Two identical upright plates, 22 mm apart, hold the camera at the nose of a small quadcopter, which takes 600 of them a year. Measure from the top face of the lower deck at the middle of its slot, x toward the tail and z up: that slot is 5.96 x 2.55 mm through a 2 mm deck, and the upper deck, also 2 mm, rests on 20 mm standoffs and has a round-ended slot 5.05 x 2.55 mm centred at x 9.2, above which nothing may stand proud; its front edge crosses the plates at x 4.3 (outer face) to 4.8 (inner face). A rubber camera mount needs an oblong window 21.5 x 13 mm centred at x -4.6, z 13.4, sloping 28 degrees down toward the tail, and M2 screws at (-5.0, 27.7) and (-17.8, 5.1) hold spacers between the plates. The 8.4 g camera pulls with about 2.2 N in a hard landing, the nose meets obstacles, and the plates mustn't rattle.

A flat plate with tabs needs no brackets, and one shape serves both sides. It is drilled and routed from 2.5 mm phenolic laminate. Stock sheet varies by about 0.2 mm, and the thicker ones would not enter the 2.55 mm slots, so it must be ordered sanded to between 2.4 and 2.5 mm.

Rattle is removed by fit. The lower tab is 6.0 mm long in a 5.96 mm slot, so it presses in. The upper tab is 3.0 mm long, and in a 2.5 mm sheet its corners just touch the slot's round ends; in a 2.4 mm one they have 0.05 mm of play a side, and only the clamped shoulder keeps the tab still. It stands 1.75 mm above its shoulder, so it stays below the deck's top face. The shoulder stands 20.05 mm above the lower deck, 0.05 mm more than the standoffs, so the upper deck clamps the plate when it is screwed down. A router can err by 0.05 mm, as much as these fits, so a trial plate is cut first and tried in the lower deck and against the standoffs; the cutter's offset is corrected until the tab presses in and the shoulder stands proud of them. Reliefs of 1.1 mm radius at the tabs' roots let the shoulders seat fully.

The front is one arc of 17.7 mm radius round the rubber's window, which gives obstacles no corner to catch. Above the upper deck the plate runs on forward of it, to reach the top spacer.

The model, in FreeCAD:

```python
"""Camera plate. Lies flat: x runs toward the tail, and y is the brief's z. The brief's datum is at x -53.5, y 9.5."""

import math
import FreeCAD as App
import Part
from FreeCAD import Vector

M2_CLEAR = 2.2
FOOT_H = 2
GUARD_FLOOR, ARM_T, PLATE_T, STANDOFF_L = 2, 3.5, 2, 20
ARM_Z = FOOT_H + GUARD_FLOOR
MAIN_Z = ARM_Z + ARM_T
DECK_Z = MAIN_Z + PLATE_T
TOP_Z = DECK_Z + STANDOFF_L
CORNER_R = 1.1
CHEEK_T = 2.5
TILT = 28
SPACERS = ((-58.5, 37.2), (-71.3, 14.6))  # x, z
INSERT_X = -58.1
INSERT_Z = 22.9
INSERT_L = 21.5
INSERT_W = 13
LOWER_TAB, UPPER_TAB = (-56.5, -50.5), (-45.8, -42.8)
TAB_SUNK = 0.2
CHEEK_NIP = 0.05  # the camera plates are taller than the standoffs, so the top plate clamps them


def polar(r, angle, x=0, y=0):
    return Vector(x + r * math.cos(math.radians(angle)), y + r * math.sin(math.radians(angle)), 0)


def contour(circles):
    """An outline of lines and arcs drawn anticlockwise round circles (x, y, r); a negative r is a hollow, 0 a corner."""
    runs = []
    for (x0, y0, r0), (x1, y1, r1) in zip(circles, circles[1:] + circles[:1]):
        heading = math.degrees(math.atan2(y1 - y0, x1 - x0) - math.asin((r1 - r0) / math.hypot(x1 - x0, y1 - y0)))
        runs.append((polar(r0, heading - 90, x0, y0), polar(r1, heading - 90, x1, y1), heading, (x1, y1, r1)))
    edges = []
    for (start, end, heading, (x, y, r)), following in zip(runs, runs[1:] + runs[:1]):
        edges.append(Part.LineSegment(start, end).toShape())
        if r:
            turn = (following[2] - heading) % 360
            if r < 0:
                turn -= 360  # a hollow turns clockwise
            middle = polar(r, heading + turn / 2 - 90, x, y)
            edges.append(Part.Arc(end, middle, following[0]).toShape())
    return Part.Face(Part.Wire(edges))


r, shoulder = CORNER_R, TOP_Z + CHEEK_NIP
(top_x, top_z), (chin_x, chin_z) = SPACERS
up = Vector(0, 0, CHEEK_T)

plate = contour([(top_x, top_z - 1, 3.3), (-57, 21.7, 17.7), (chin_x + 0.3, chin_z, 2.7), (-70, -8.2, -20), (-59.8, DECK_Z, 0),
                 (UPPER_TAB[1], DECK_Z, 0), (UPPER_TAB[1], shoulder, 0), (-49.6, shoulder, 0), (-44, 42, -12)]).extrude(up)

for x, y in ((LOWER_TAB[0] - r, DECK_Z), (LOWER_TAB[1] + r, DECK_Z), (UPPER_TAB[0] - r, shoulder)):
    plate = plate.cut(Part.makeCylinder(r, CHEEK_T, Vector(x, y, 0)))  # reliefs at the tabs' roots

lower_tab = Part.makeBox(LOWER_TAB[1] - LOWER_TAB[0], PLATE_T, CHEEK_T, Vector(LOWER_TAB[0], MAIN_Z, 0))
upper_tab = Part.makeBox(UPPER_TAB[1] - UPPER_TAB[0], TOP_Z + PLATE_T - TAB_SUNK - shoulder, CHEEK_T,
                         Vector(UPPER_TAB[0], shoulder, 0))
plate = plate.multiFuse([lower_tab, upper_tab]).removeSplitter()

slot_ends = [polar((INSERT_L - INSERT_W) / 2, angle, INSERT_X, INSERT_Z) for angle in (-TILT, 180 - TILT)]
plate = plate.cut(contour([(p.x, p.y, INSERT_W / 2) for p in slot_ends]).extrude(up))

for x, y in SPACERS:
    plate = plate.cut(Part.makeCylinder(M2_CLEAR / 2, CHEEK_T, Vector(x, y, 0)))

result = plate
Part.show(result)
```
